Design the housing that carries a driven robot wheel's axle on two sealed 6005 bearings (25 x 47 x 12 mm), kept 12 mm apart by loose spacers. It mounts on the flat face of a 20 mm aluminium arm, which offers a 55.04 mm register 2.3 mm deep and four M5 threads on a 65 mm circle; the wheel's mid-plane is 36.5 mm outside that face, the axle's 50 mm flange begins 37 mm outside it, and the wheel's inside is hollow to 100 mm diameter. Upward jolts reach 1 kN on the wheel, the floor may be wet, and the yearly number is 200.

The bearings should sit as near to the wheel's plane as the axle flange allows, so the housing reaches into the hollow wheel and ends 1 mm short of that flange. It is turned from 6061-T6 aluminium.

A 2 mm spigot centres it in the register. Because the register is deeper, the 76 mm flange alone seats on the arm and keeps the axle square. Spigot, flange and bearing seat are cut in one chucking so that they run true to each other.

The seat is 46.99 mm, a press fit, and 36 mm deep for both bearings and the spacer. A 2 mm lip with a 41 mm bore stops the outer bearing. Around the seat, 4 mm of wall remains.

At 1 kN, the outer bearing takes 1,000 x 32.5 / 24 = 1.35 kN. The moment at the arm is 36.5 N m; even one screw alone, over 70.5 mm, would see only 520 N.

The model, in CadQuery:

```python
"""Bearing housing. z = 0 is the spigot's end, 2 mm inside the arm's face; +z points out to the wheel."""

import cadquery as cq

CLEAR = {3: 3.4, 4: 4.5, 5: 5.5, 6: 6.6, 10: 11, 12: 13}  # clearance holes
LEAD = 0.5  # lead-in chamfer
ARM_BOSS = 38
BEARING_W = 12
BEARING_GAP = 12
HOUSING_BORE = 46.99
HOUSING_D = 55
HOUSING_SPIGOT = 2
HOUSING_FLANGE = 8
HOUSING_PCD = 65
HOUSING_LIP = 2
LIP_BORE = 41
STACK = 2 * BEARING_W + BEARING_GAP

HOUSING_L = STACK + HOUSING_LIP
HOUSING_OUTSIDE = [(HOUSING_D / 2 - LEAD, 0), (HOUSING_D / 2, LEAD), (HOUSING_D / 2, HOUSING_SPIGOT), (ARM_BOSS, HOUSING_SPIGOT), (ARM_BOSS, HOUSING_SPIGOT + HOUSING_FLANGE),
                   (HOUSING_D / 2, HOUSING_SPIGOT + HOUSING_FLANGE), (HOUSING_D / 2, HOUSING_L - LEAD), (HOUSING_D / 2 - LEAD, HOUSING_L)]
HOUSING_INSIDE = [(HOUSING_BORE / 2 + LEAD, 0), (HOUSING_BORE / 2, LEAD), (HOUSING_BORE / 2, STACK), (LIP_BORE / 2, STACK), (LIP_BORE / 2, HOUSING_L)]

screws = cq.Workplane("XY").polarArray(HOUSING_PCD / 2, 0, 360, 4).circle(CLEAR[5] / 2).extrude(HOUSING_L)

housing = (
    cq.Workplane("XZ")
    .polyline(HOUSING_OUTSIDE + HOUSING_INSIDE[::-1])
    .close()
    .revolve(360, (0, 0, 0), (0, 1, 0))
    .cut(screws)
)

result = housing
```
